A small three-phase generator on a motor's tail gives the amplifier its speed signal. Its stator is a 10 mm stack of sheets, 20 to a motor, so 60,000 sheets a year. Angles are taken about the shaft's axis.

- Rotor: a six-pole ring magnet, 41 mm across.
- Winding: nine coils, each 60 turns of 0.2 mm wire, wound straight on the stack. One coil must be centred on 0°.
- Seat: four cast posts at 45, 135, 225 and 315°, bored to 80.1 mm, with a ledge from radius 36.5 outward. The posts are 10.5 to 10.9 mm wide at the stack and reach beyond radius 43.
- A flat ring with a 72 mm bore presses the stack on the ledge.
- The stack's angle fixes the signal's phase, so it must not depend on the fitter.

At 60,000 sheets a year a progressive die is the quick way: it punches the slots, then the bore, then blanks the outline from 0.5 mm electrical steel, which keeps eddy currents low.

The bore is 42 mm, which leaves 0.5 mm round the magnet. Nine teeth, 5 mm wide, each take one coil. Their tips spread into shoes 2 mm deep with 3 mm mouths between them, wide enough to lay in the 0.2 mm wire.

The outside is 80 mm, to drop into the posts' bore. The yoke starts at 69 mm, so ledge and clamp ring both bear on solid metal from radius 36.5 to 40.

Two ears, 3 mm wide, reach to radius 43 on either side of the post at 45°. The 11.4 mm between them leaves 0.5 to 0.9 mm of play in all. The ears would fit over the other three posts too, so the right post still has to be marked for the fitter.

The part in CadQuery (millimetres):

```python
"""Tacho lamination."""

import cadquery as cq

SHEET = 0.5
POST_ANGLE = 45
TACHO_D = 80
TACHO_BORE = 42
TACHO_YOKE = 69
TACHO_TEETH, TACHO_TOOTH, TACHO_SHOE, TACHO_MOUTH = 9, 5, 2, 3
TACHO_TURN, EAR_W, EAR_GAP = 0, 3, 11.4  # two ears straddle the post at POST_ANGLE, and so hold one tooth at TACHO_TURN
DISC_D = 86

pitch = 360 / TACHO_TEETH

yoke = cq.Workplane("XY").circle(TACHO_D / 2).circle(TACHO_YOKE / 2).extrude(SHEET)

ears = (
    cq.Workplane("XY")
    .center(TACHO_YOKE / 2, 0)
    .rarray(1, EAR_GAP + EAR_W, 1, 2)
    .box((DISC_D - TACHO_YOKE) / 2, EAR_W, SHEET, centered=(False, True, False))
    .edges("|Z")
    .fillet(0.5)
    .rotate((0, 0, 0), (0, 0, 1), POST_ANGLE - TACHO_TURN)
)

# the teeth run from inside the shoes to inside the yoke, one of them along x
tooth_start = TACHO_BORE / 2 + TACHO_SHOE / 2
tooth_end = TACHO_YOKE / 2 + 0.5
teeth = (
    cq.Workplane("XY")
    .polarArray((tooth_start + tooth_end) / 2, 0, 360, TACHO_TEETH)
    .rect(tooth_end - tooth_start, TACHO_TOOTH)
    .extrude(SHEET)
)

shoes = (
    cq.Workplane("XY")
    .circle(TACHO_BORE / 2 + TACHO_SHOE)
    .circle(TACHO_BORE / 2)
    .extrude(SHEET)
)

# the mouths open the shoes midway between the teeth
mouths = (
    cq.Workplane("XY")
    .polarArray(TACHO_BORE / 2 + TACHO_SHOE / 2, pitch / 2, 360, TACHO_TEETH)
    .rect(TACHO_SHOE + 2, TACHO_MOUTH)
    .extrude(SHEET)
)

result = yoke.union(ears).union(teeth).union(shoes).cut(mouths)
```
